Each finger of a small robot claw swings through 90° on a fixed shaft held in a printed fork. Depths are from the fork's front face.

- Front cheek: 0 to 3.3 mm, with a hexagonal hole 5.2 mm across flats.
- Finger: 3.6 to 13.0 mm, with a greased round bore of 5.7 mm.
- Rear cheek: 13.3 to 16.6 mm. The same hexagonal hole goes on to 15.6 mm and ends on a lip, with a 3.6 mm hole through it for a punch.
- The shaft goes in from the front after the finger, must not turn in the cheeks or stand out of the front face, and must come out when a finger is changed.
- Load: 39 N across it, from the finger.
- Indoors, at little cost; 100 a year.

A hexagon 5 mm across flats fits the seats with 0.1 mm on each side and can't turn. Its corners measure 5.8 mm, though, and wouldn't pass the finger's 5.7 mm bore. So only the first 3 mm, the head in the front cheek, keeps them. Behind it they are rounded to a 5.4 mm circle, which leaves six narrow lands for the finger to turn on with 0.15 mm of radial clearance. The flats still key the far end in the rear cheek.

At 15.6 mm long it stops on the lip with its head flush. Nothing in its shape keeps it from sliding back out of the front, though, and then the finger would come off. So once it is home it gets one drop of cyanoacrylate gel round the head; a thin glue could creep through the 0.1 mm gap and reach the finger. To change a finger, the front of the fork is laid on a socket and the shaft punched out through the lip, which breaks the glue. The far end has a 0.3 mm chamfer to find the rear seat.

Taken as a central load between the middles of the seats, 39 N gives 39 × 12.8 / 4 = 125 N mm. On a section modulus of about 13.4 mm³ that is 9 MPa, so printed PETG will do and no steel pin need be bought. It prints solid, lying on a flat, so that the beads run along it and the bending doesn't pull layers apart.

CAD program (OpenSCAD, mm):

```openscad
// Pivot shaft. Along z, its head at z = 0. Behind the head the corners are rounded off to the six lands on which the finger turns

$fn = 96;

HEX_AF = 5;
JOURNAL_D = 5.4;
STOP_T = 1;
LEAD_IN = 0.3;
HEAD_T = 16.6;
FORK_GAP = 10;

// The rear lip stops it with its head flush; one drop of cyanoacrylate gel round the head then keeps it in
length = HEAD_T - STOP_T;
head = (HEAD_T - FORK_GAP) / 2 - LEAD_IN;

// Corners up and down.
module hexagon(across_flats) {
    rotate(30) circle(d = across_flats / cos(30), $fn = 6);
}

intersection() {
    rotate_extrude()
        polygon([
            [0, 0],
            [JOURNAL_D / 2 + 1, 0],
            [JOURNAL_D / 2 + 1, head - 1],
            [JOURNAL_D / 2, head],
            [JOURNAL_D / 2, length - LEAD_IN],
            [JOURNAL_D / 2 - LEAD_IN, length],
            [0, length]
        ]);
    hull() {
        linear_extrude(length - LEAD_IN) hexagon(HEX_AF);
        linear_extrude(length) hexagon(HEX_AF - 2 * LEAD_IN);
    }
}
```
